- Carries the rubber buffer on which one side of a hinged brush module rests, at the tip of a robot's 3 mm side web.
- Datum: the lower fixing screw, on the web's inner face. "Back" means toward the machine's middle.
- Two M6 screws come through the part into the web: one at the datum and one 27 mm above it.
- Buffer: 18 mm across, with an M6 stud 10 long. It stands upright 3 back and 9.5 in from the web, and its underside is 49.5 above the datum.
- Load on the buffer: 170 N at rest, 340 N in a jolt.
- A locking plunger's bush, 22 mm across, stands on the web 25 back and 32 up.
- 1,200 a year, used wet.

This needs a solid seat, two cross holes and one tapped hole, so a length of square bar does it. I use 19.05 bar in 6061-T6, sawn to 58.5 and drilled in a jig.

The bar's width follows from its neighbours. It carries the whole 18 mm buffer, and its side passes the plunger's bush with 1.5 to spare. The next common size, 25.4, would run into the bush.

The top is tapped M6 for 12 of full thread, which takes the 10 mm stud. The drill stops about 3 above the upper cross hole. The load stands 9.5 from the web, so a jolt gives 340 × 9.5 = 3.2 N m. Over the 27 between the screws that is only 120 N of pull.

The model, in CadQuery:

```python
"""Stop block. Inside the side web's tip; it carries the buffer on which a brush module rests.

z is the height over the glass that the robot drives on, and x = y = 0 is the bar's middle. The brief's datum, the lower screw (GUIDE_PIN),
is at x = 3, z = 71 on the side y = 9.525, which lies on the web; back is -x."""

import math
import cadquery as cq

PITCH = {4: 0.7, 5: 0.8, 6: 1, 8: 1.25, 16: 1.5, 24: 1.5}
TAP_DRILL = {4: 3.3, 5: 4.2, 6: 5, 8: 6.8, 16: 14.5, 24: 22.5}
CLEAR = {4: 4.5, 5: 5.5, 6: 6.6, 8: 9, 16: 16.4}
GUIDE_PIN = (475, 71)
STOP_X, STOP_W, STOP_LOW, STOP_TOP, STOP_BOLT = 472, 19.05, 62, 120.5, (475, 98)  # block in the side web's tip for a brush module's depth stop; x from the robot's middle
BUFFER_THREAD = 12


def tan(angle):
    return math.tan(math.radians(angle))


def tap(d, depth):
    """Blind tapped hole, drilled three pitches deeper."""
    r, floor = TAP_DRILL[d] / 2, -depth - 3 * PITCH[d]
    return (
        cq.Workplane("XZ")
        .polyline([(0, 0), (d / 2, 0), (d / 2, -depth), (r, -depth), (r, floor), (0, floor - r / tan(70))])
        .close()
        .revolve(360, (0, 0, 0), (0, 1, 0))
    )


STOP_HOLES = [(x - STOP_X, z) for x, z in (GUIDE_PIN, STOP_BOLT)]

piece = (
    cq.Workplane("XY")
    .workplane(offset=STOP_LOW)
    .box(STOP_W, STOP_W, STOP_TOP - STOP_LOW, centered=(True, True, False))
)
screws = cq.Workplane("XZ").pushPoints(STOP_HOLES).circle(CLEAR[6] / 2).extrude(STOP_W, both=True)

result = piece.cut(screws).cut(tap(6, BUFFER_THREAD).translate((0, 0, STOP_TOP)))
```
